- Job: the floor on which a whirling felt tail sweeps, and the lid over gearbox and wiring in a cat toy. Datum: its top face, on the tail's axis; front is −Y; mm.
- Housing wall: radius 61.0 at Z−1.6, widening upward. Four columns, Ø8.5, at radius 56, ±36° and ±144° from the front.
- Screw bosses: tops at Z−7, radius 52, ±57.5° and ±122.5°; screws 2.6 with heads Ø4.9 × 2.15.
- Gearbox: roof at Z−1.75; its bearing tower, Ø14.9, comes up through the middle.
- The tail's hub turns above: skirt edge at Z0.8, at least 12.7 from the axis. Hair must stay out of the bearing.
- Button mechanism: needs the front free beyond Y−46.6, over X±32. The back of its circuit board, at Y−49.9, needs support against a 100 N push.
- A loose nut at (0, 50.7), top at Z−10.4, must stay in its pocket. The battery door's M2.5 screw comes up through it, to Z−9.7.
- 60,000 a year.

Felt sweeps over this face all day, so nothing may stand up in its way. I mould the deck in ABS as a 1.6 mm disc, Ø121.6, which leaves about 0.2 mm to the wall at its underside. The four screws sit in wells, with their heads more than 3 mm below the surface and the wells' mouths rounded R0.5.

Round the bearing tower stands a collar, 2.4 mm high. It reaches 1.6 mm up inside the hub's skirt, so hair has to climb over it before it gets to the bearing.

Open slots, 9 mm wide, pass the columns. The front is cut away for the button, except for a tongue 20 mm wide that ends 0.15 mm behind the circuit board. A hard push runs into the disc edgewise, where it is stiff.

At the rear a thin tube reaches down to 0.2 mm above the nut and keeps it in its pocket, which saves a separate retainer.

CAD program (CadQuery, mm):

```python
"""Deck. Its top face, the brief's Z0, lies at z = 24 here."""

from math import cos, radians, sin, tan
import cadquery as cq

DRAFT = 0.6
SLOPE = tan(radians(DRAFT))


def around(azimuth, r):
    """A place in plan; azimuths count from the button, to the right."""
    return r * sin(radians(azimuth)), -r * cos(radians(azimuth))


CLEAR_D = 2.9
BOSS_D = 5.4
WELL_D = 5.4
SEAT_T = 1.5
EDGE_R = 0.5
POST_R = 56
COLUMN_D = 8
COLUMN_AZIMUTHS = (36, 144, -144, -36)
COLUMNS = [around(a, POST_R) for a in COLUMN_AZIMUTHS]
DECK_R, DECK_Z, DECK_T = 60.8, 24, 1.6
DECK_AZIMUTHS, DECK_SCREW_R, DECK_SEAT_Z = (57.5, 122.5, -122.5, -57.5), 52, 18.5
DECK_SCREWS = [around(a, DECK_SCREW_R) for a in DECK_AZIMUTHS]
GUIDE_Y = 45.2
GUIDE_T = 1.4
COLLAR_ID = 15.4
COLLAR_Z = 26.4
GATE_FLAT = 0.6  # depth of a flat on the rear rim; it keeps the gates' stubs off the housing wall
KEY_BOARD_Y = -49.9
BACKING_W = 20
BACKING_GAP = 0.15
DOOR_SCREW = (0, 50.7)
NUT_H = 2
NUT_Z = 11.6
END_PLAY = 0.2


def pillars(spots, d, root, tip):
    """Round bosses or wells with draft, d across at the tip."""
    length = abs(tip - root)
    cone = cq.Solid.makeCone(d / 2 + length * SLOPE, d / 2, length, dir=cq.Vector(0, 0, tip - root))
    return cq.Workplane(origin=(0, 0, root)).pushPoints(spots).eachpoint(lambda loc: cone.moved(loc), True)


def make_deck():
    under = DECK_Z - DECK_T
    upright = (True, False, False)

    deck = cq.Workplane(origin=(0, 0, under)).circle(DECK_R).extrude(DECK_T)
    deck = deck.cut(
        cq.Workplane(origin=(0, DECK_R - GATE_FLAT, under)).box(DECK_R, 2 * GATE_FLAT, DECK_T, centered=upright)
    )
    for a in COLUMN_AZIMUTHS:
        deck = deck.cut(
            cq.Workplane(origin=(0, 0, under))
            .moveTo(*around(a, POST_R + 5))
            .slot2D(10 + COLUMN_D + 1, COLUMN_D + 1, a - 90)
            .extrude(DECK_T)
        )
    deck = deck.cut(  # room for the button
        cq.Workplane(origin=(0, -GUIDE_Y - GUIDE_T - 20, under)).box(2 * COLUMNS[0][0], 20, DECK_T, centered=upright)
    )
    deck = deck.union(
        cq.Workplane(origin=(0, KEY_BOARD_Y + BACKING_GAP, under))
        .box(BACKING_W, 8, DECK_T, centered=upright)
        .edges("|Z")
        .fillet(1)
    )

    deck = deck.union(pillars([(0, 0)], COLLAR_ID + 2.4, DECK_Z, COLLAR_Z))
    deck = deck.cut(pillars([(0, 0)], COLLAR_ID, under, COLLAR_Z))

    deck = deck.union(pillars(DECK_SCREWS, COLUMN_D, under, DECK_SEAT_Z - SEAT_T))
    deck = deck.cut(pillars(DECK_SCREWS, WELL_D, DECK_Z, DECK_SEAT_Z))
    deck = deck.cut(
        cq.Workplane(origin=(0, 0, DECK_SEAT_Z)).pushPoints(DECK_SCREWS).circle(CLEAR_D / 2).extrude(-SEAT_T)
    )
    mouths = [cq.Vector(x, y, DECK_Z) for x, y in DECK_SCREWS]
    deck = deck.edges().filter(lambda e: any((e.Center() - m).Length < 0.01 for m in mouths)).fillet(EDGE_R)

    keeper = NUT_Z + NUT_H + END_PLAY  # this tube keeps the door's nut in its pocket
    deck = deck.union(pillars([DOOR_SCREW], BOSS_D, under, keeper))
    return deck.cut(pillars([DOOR_SCREW], CLEAR_D + 0.3, keeper, under))


result = make_deck()
```
